- Stops a cabinet wall from giving way when someone leans on it: 200 N at the middle of the sheet.
- The wall is 1.5 mm steel sheet, held only at its four corners. Its flat back runs 368.5 mm up and down from the middle; bends begin there.
- It stands upright behind the wall's middle line and is joined to the sheet's back, with no mark on the front.
- Nearest neighbours sideways from that line: a switch body at 47 mm, a fan's window at 88 mm.
- The same piece must serve three walls, two of them 618 mm wide and one 518 mm.
- Dry side of the cabinet, indoors.
- 900 a year.

Spot welds need flat flanges and the wall's own kind of steel. A broad, flat copper electrode on the front keeps their marks there faint, and these are filled and sanded flush before the wall is painted. I fold a hat section from 1.5 mm DC01. It is 30 mm wide and 15 mm high, with a 17 mm flange on each side for the electrodes. Overall it is 64 mm wide, which leaves 15 mm to the nearest switch.

The length is 729 mm, so each end stops 4 mm before the wall's bend.

The section has about 4,700 mm⁴. With 200 N at the middle and the ends simply held, the hat alone sinks 200 x 729³ / (48 x 210,000 x 4,700) = 1.6 mm. The bending stress is about 60 MPa, so it springs back. Four plain bends make it, and nothing in it depends on the wall's width.

The model, in CadQuery:

```python
"""Stiffener. A hat section, spot-welded behind the middle of a wall; y runs up the wall from its middle, and z = 0 where the flanges meet the sheet"""

import cadquery as cq

CABINET_H = 930
TUBE = 40
TOP_T = 10
BAY_BOTTOM = 135
BAY_TOP = CABINET_H - TOP_T - TUBE
SHEET = 1.5
SHEET_R = 1.5
HAT_W, HAT_H, HAT_FLANGE, HAT_SHORT = 30, 15, 17, 8  # width, height, each flange, and how far each end stops short of the bay's edge

BAY_H = BAY_TOP - BAY_BOTTOM

outer, tip, low, high = HAT_W / 2, HAT_W / 2 + HAT_FLANGE, SHEET / 2, HAT_H - SHEET / 2
inner = outer - SHEET

hat = (
    cq.Workplane("XZ")
    .polyline([
        (-tip, 0), (-inner, 0), (-inner, HAT_H - SHEET), (inner, HAT_H - SHEET), (inner, 0), (tip, 0),
        (tip, SHEET), (outer, SHEET), (outer, HAT_H), (-outer, HAT_H), (-outer, SHEET), (-tip, SHEET),
    ])
    .close()
    .extrude(BAY_H / 2 - HAT_SHORT, both=True)
)

# the inside of each bend, then the outside
hat = (
    hat.edges("|Y")
    .filter(lambda e: abs(e.Center().x) < outer + SHEET and low < e.Center().z < high)
    .fillet(SHEET_R)
)
hat = (
    hat.edges("|Y")
    .filter(lambda e: abs(e.Center().x) < outer + SHEET and not low < e.Center().z < high)
    .fillet(SHEET_R + SHEET)
)

result = hat
```
